One corner piece does three jobs in an excavator construction kit: it carries 2 mm gear shafts above a plate, holds the boom's root, and joins the scoop to its lever. Heights count from the plate's face, depths from the piece's back plane, widths from its middle. The shaft's axis is 17.15 mm up. The boom lies flat on the back, the lever flat on the upright's front, above the foot; each takes two fasteners 5 mm apart, the first on the shaft's axis, the second lower on a line at 51 degrees to the plate, to either side. In the plate, two 2 mm screws stand 7 mm out and 2.5 mm to each side; the scoop has 2 mm pegs there instead. A key on the plate, 1.9 mm wide and 0.7 high, runs 4 mm out from the back plane and locates the piece, which must slide on to shaft and key together. Screws are 6.5 mm long and need 4 mm of thread beyond it. A gear turns 0.8 mm behind the back and pushes the shaft with up to 13 N; the boom's root bends the piece with up to 0.76 N m, taken 5 mm above the plate. Yearly need: 180,000.

With 180,000 a year and three uses, a single ABS moulding pays. The upright's holes lie in the mould's draw, and one slide serves the foot.

Walls of 2 mm leave 4.5 mm of a 6.5 mm screw for thread. The upright is 12 mm wide and 21 high. Its top hole is a 2.1 mm bearing with a lead-in at the back, where the shaft enters. Five 2.2 mm holes below it include the pair at 51 degrees, to left and right, so the same piece fits both sides of the boom.

The foot reaches 14 mm out, with two 2.2 mm holes. A groove under it, 2 mm wide and 0.8 deep, is open at the back, so the piece can slide on to its key and its shaft in one movement. The back stays flat for the gear.

The boom bends it most: 760 N mm on about 33 mm³ at the lowest pair of holes gives 23 MPa, about half of what ABS bears. Two small gussets stiffen the corner.

The model, in CadQuery:

```python
"""Angle bracket. Its top hole is a bearing. The groove under it is open at the back, so the bracket can slide on its shaft and its key at once."""

import cadquery as cq
from math import cos, radians, sin, tan

SHAFT_D = 2
RUN_PLAY = 0.1
RUN_D = SHAFT_D + RUN_PLAY
FREE_D = 2.2  # a screw passes through
PITCH = 5  # of the holes in bars and brackets
PLAY = 0.2  # between neighbours on a shaft
LEAD_IN = 0.3
DRAFT = 0.6  # on posts, bosses and bracket feet
SINK_ANGLE = 90
MOTOR_FLATS = 15.1
MODULE = 0.5
MESH_PLAY = 0.1
WORM_WHEEL_Z = 28
WORM_D = 6
WORM_CENTRES = WORM_D / 2 - MODULE + MODULE * WORM_WHEEL_Z / 2 + MESH_PLAY
BOOM_ANGLE = 51  # the bracket's holes lie on this slant
BRACKET_W, BRACKET_H, BRACKET_T, FOOT_L = 12, 21, 2, 14
FOOT_HOLE, FOOT_SLOT, FOOT_SLOT_W = 7, 11.3, 1.2  # from the back face
TOP_HOLE = MOTOR_FLATS / 2 + WORM_CENTRES  # above the foot's underside: a worm wheel there meets a motor on the same face
LOW_HOLE = PITCH
SIDE_X, ROW = PITCH * cos(radians(BOOM_ANGLE)), PITCH * sin(radians(BOOM_ANGLE))
BRACKET_HOLES = [(0, TOP_HOLE), (0, TOP_HOLE - 2 * ROW), *[(s * SIDE_X, h) for s in (-1, 1) for h in (TOP_HOLE - ROW, LOW_HOLE)]]
FOOT_HOLES = [(s * PITCH / 2, FOOT_HOLE) for s in (-1, 1)]
KEY_W, KEY_L, KEY_H, KEY_PLAY = 1.9, 4, 0.7, 0.1  # on the turret deck, in a groove under each foot: they set the gears' centres
GUSSET_X, GUSSET_T, GUSSET_L, GUSSET_H = 1.5, 1, 2.4, 2.5


def bracket(holes, hole_d, high=BRACKET_H, foot_l=FOOT_L, foot_holes=FOOT_HOLES, gusset_x=GUSSET_X):
    """The upright lies on z = 0 and rises along y; the foot stands out along z, its underside on y = 0."""
    lean = tan(radians(DRAFT))
    foot_side = (
        cq.Workplane("YZ")
        .polyline([
            (0, BRACKET_T),
            (BRACKET_T + (FOOT_HOLE - BRACKET_T) * lean, BRACKET_T),
            (BRACKET_T + (FOOT_HOLE - foot_l) * lean, foot_l),
            (0, foot_l),
        ])
        .close()
        .extrude(BRACKET_W, both=True)
    )
    foot = (
        cq.Workplane("XZ")
        .polyline([
            (-BRACKET_W / 2, BRACKET_T),
            (BRACKET_W / 2, BRACKET_T),
            (BRACKET_W / 2 - foot_l * lean, foot_l),
            (foot_l * lean - BRACKET_W / 2, foot_l),
        ])
        .close()
        .extrude(-BRACKET_T - 1)
        .edges("|Y").edges(">Z").fillet(1.5)
        .intersect(foot_side)
        .cut(cq.Workplane("XZ").pushPoints(foot_holes).circle(FREE_D / 2).extrude(-BRACKET_T - 1))
    )
    if foot_l > FOOT_SLOT:
        foot = foot.cut(
            cq.Workplane("XZ").center(0, FOOT_SLOT).slot2D(PITCH + FREE_D, FOOT_SLOT_W).extrude(-BRACKET_T - 1)
        )
    upright = (
        cq.Workplane("XY")
        .box(BRACKET_W, high, BRACKET_T, centered=(True, False, False))
        .edges("|Z").edges(">Y").fillet(1.5)
        .cut(cq.Workplane("XY").pushPoints(holes).circle(hole_d / 2).extrude(BRACKET_T))
    )
    gusset = (
        cq.Workplane("YZ", origin=(gusset_x, 0, 0))
        .polyline([
            (1, 1),
            (BRACKET_T + GUSSET_H, 1),
            (BRACKET_T + GUSSET_H, BRACKET_T),
            (BRACKET_T, BRACKET_T + GUSSET_L),
            (1, BRACKET_T + GUSSET_L),
        ])
        .close()
        .extrude(GUSSET_T / 2, both=True)
    )
    return upright.union(foot).union(gusset).union(gusset.mirror("YZ"))


def key_groove():
    return cq.Workplane("XY").box(KEY_W + KEY_PLAY, KEY_H + KEY_PLAY, KEY_L + PLAY, centered=(True, False, False))


result = (
    bracket(BRACKET_HOLES[1:], FREE_D)
    .copyWorkplane(cq.Workplane("back"))
    .pushPoints([(0, TOP_HOLE)])
    .cskHole(RUN_D, RUN_D + 2 * LEAD_IN, SINK_ANGLE)
    .cut(key_groove())
)
```
